- Bottom of a freeze dryer's cold pot. After a run the ice melts and has to leave through a drain in the middle.
- Datum: the pot's vertical axis, z = 0 at the lower edge of its wall; mm.
- Wall: 220 inside, 223 outside, joined edge to edge by a vacuum-tight weld.
- Drain pipe: 10 outside, vertical, its mouth at z -30 and flush with the floor's inner face.
- A rack with a flat bottom hoop, 206 across, stands loose on the floor and loads it with up to 40 N of samples, besides 15 N of trays and rack.
- With the pot empty of air, 0.101 MPa presses from outside.
- Insulating foam is poured against the underside.
- -55 °C while running, then meltwater; rinsed through the drain.
- One per machine, 300 a year.

Water has to find the drain by itself, so the floor is a cone that falls at 10° to the middle. It is spun from 1.5 mm 304 sheet over a former, a cheap tool at this number.

The cone also helps against the vacuum. A flat floor of this thickness would see 0.75 x 0.101 x 110² / 1.5² = 407 MPa, about twice the yield point of 304. A cone carries much of the load along its surface. The bending is worst at the outer corner, and that is to be tested under vacuum.

That corner has an inside radius of 8 mm. It begins at radius 103.4 mm, just outside the rack's hoop at 103, so a centred rack stands on the cone and not on the curve. Above it, 6.5 mm of straight rim keeps the weld off the bend.

Round the drain the floor is flat for 28.6 mm, so the pipe meets it squarely. The hole is 10.3 mm for the 10 mm pipe.

The model, in build123d:

```python
"""Trap floor. Here z = 0 is the inner face of the flat round the drain, 30 mm below the brief's datum."""

from math import radians, tan
from build123d import *

POT_R = 110
POT_T = 1.5
DISH_H = 30
DISH_FLAT = 15
DISH_ANGLE = 10
DISH_KNUCKLE = 8
STUB_PLAY = 0.3
DRAIN_D = 10


def run(points, radius):
    with BuildLine() as path:
        FilletPolyline(*points, radius=radius)
    return path.wire()


def dish_line():
    """The inside of the trap's floor, which falls to the drain."""
    cone = (POT_R, (POT_R - DISH_FLAT) * tan(radians(DISH_ANGLE)))
    return run([((DRAIN_D + STUB_PLAY) / 2, 0), (DISH_FLAT, 0), cone, (POT_R, DISH_H)], DISH_KNUCKLE)


inside = dish_line()
t = POT_T

with BuildPart() as piece:
    with BuildSketch(Plane.XZ):
        with BuildLine():
            add(inside)
            offset(amount=t, side=Side.RIGHT)
        make_face()
    revolve(axis=Axis.Z)

result = piece.part
```
